- The ram rod of a 4 t forklift jack: it pushes down on the lift arm through a separate foot.
- Datum: the face where rod and foot meet, heights upward.
- Foot: bored 20.0 mm, 14 mm deep below the datum; a 5 mm cross pin 7 mm below it.
- Guide ring: bronze, 22 mm long, its lower face at 271 mm. It is bored 30.0 mm for 5.5 mm, then threaded M27 × 1.5.
- Valve block: 35.0 mm iron bore with a polyurethane seal and a wiper. The rod slides 204 mm through it.
- Load: 78 kN push. At the end of the stroke the ring lands on the block and the same 78 kN pulls on the rod.
- Wet grit on the exposed length. 1,500 a year.

The seal runs on this surface and grit settles on it, so the rod is 42CrMo4, turned, ground and hard chromed. It is 34.92 mm across, 0.08 mm under the block's bore, and plain from end to end of its travel.

At the foot a 19.92 mm spigot, 13 mm long, only centres and takes the cross pin. It ends 1 mm short of the bottom of its hole, so the push goes through the shoulder round it: 78,000 / 537 mm² = 145 MPa.

At the top a 29.96 mm pilot centres the guide ring, and the M27 thread holds it. The thread must take the whole pull at the end of the stroke. Its relief, 24.6 mm across, is the smallest section under that pull and carries 78,000 / 475 = 164 MPa, far below yield. A slim chamfer, 2 mm long, at the lower shoulder protects the seals when the rod is passed down through the block.

The model, in OpenSCAD:

```openscad
// Rod.

$fn = 96;

ROD_D = 35;
ROD_PLAY = 0.08;
ROD_SPIGOT = [20, 13];  // play and spigot
GUIDE_Z = 271;
GUIDE_L = 22;
GUIDE_PILOT = [30, 5];
GUIDE_THREAD = [27, 1.5];
SHOE_TOP = 28;
SHOE_PINS = [21, -17];

d = ROD_D - ROD_PLAY;
spigot = ROD_SPIGOT[0];
length = ROD_SPIGOT[1];
thread = GUIDE_THREAD[0];
pitch = GUIDE_THREAD[1];
neck = GUIDE_Z + GUIDE_PILOT[1];

// Half section through [diameter, z] points, revolved about z.
module spun(steps) {
    rotate_extrude()
        polygon([for (s = steps) [s[0] / 2, s[1]]]);
}

// [diameter, z] points of a length of shaft with chamfered ends.
function shank(d, z0, z1, chamfer0 = 0.5, chamfer1 = 0.5) = [
    if (chamfer0 > 0) [d - 2 * chamfer0, z0],
    [d, z0 + chamfer0],
    [d, z1 - chamfer1],
    if (chamfer1 > 0) [d - 2 * chamfer1, z1]
];

module rod() {
    spun([
        [0, -length],
        each shank(spigot - 0.08, -length, 0, 0.8, 0),
        [d - 2, 0],
        each shank(d, 2, GUIDE_Z, 0, 0.3),
        each shank(GUIDE_PILOT[0] - 0.04, GUIDE_Z, neck, 0, 0.4),
        [thread - 2.4, neck],
        [thread - 2.4, neck + 2 * pitch],
        each shank(thread, neck + 2 * pitch, GUIDE_Z + GUIDE_L, 0, 1.2),
        [0, GUIDE_Z + GUIDE_L]
    ]);
}

module pin_hole() {
    translate([0, 0, SHOE_PINS[0] - SHOE_TOP])
        rotate([0, 90, 0])
            cylinder(r = 2.5, h = 2 * ROD_D, center = true);
}

difference() {
    rod();
    pin_hole();
}
```
